Two identical washers back the ends of a rubber seal in a cable gland; we need 40,000 a year. They keep the rubber from squeezing out along the cable, and one lets the tightening nut turn without twisting the rubber.

The rubber is 16.5 mm outside with a 10 mm bore. It sits in a 16.6 mm pocket, reached through a thread of the same core diameter. One washer rests on a flat seat whose opening is 14.4 mm. The other is pushed by the nut's flat nose, a ring from 14.4 to 16 mm. Cable up to 10 mm passes through both. Thrust is 1,800 N. Each may be up to 1.3 mm thick. The gland is used outdoors, and the washers must drop in and out by hand.

The difficulty is the overhang. The washer is held only outside 14.4 mm, while rubber presses on it right in to the bore, 2.1 mm further on each side.

I estimate about 600 MPa at 1,800 N in a washer 1 mm thick. That is about half the yield of hard stainless spring steel 301, and is to be confirmed by test. Brass would dish, and halving the thickness would raise the stress fourfold.

The bore is 10.2 mm, which clears the thickest cable by 0.1 mm all round yet leaves the rubber little way out. The outside is 16.2 mm, so the washer drops through the 16.6 mm thread core.

It is a closed flat ring, pierced and blanked from strip. The 3 mm rim is three times the thickness, wide enough to blank cleanly.

The model, in OpenSCAD:

```openscad
// Slip washer.

$fn = 96;

insert_bore = 10;
washer_d = 16.2;
washer_t = 1;
washer_play = 0.2;  // a washer's bore is this much over its rubber's
rubber_bore = insert_bore;
thickness = washer_t;

module washer() {
    linear_extrude(thickness)
        difference() {
            circle(d = washer_d);
            circle(d = rubber_bore + washer_play);
        }
}

washer();
```
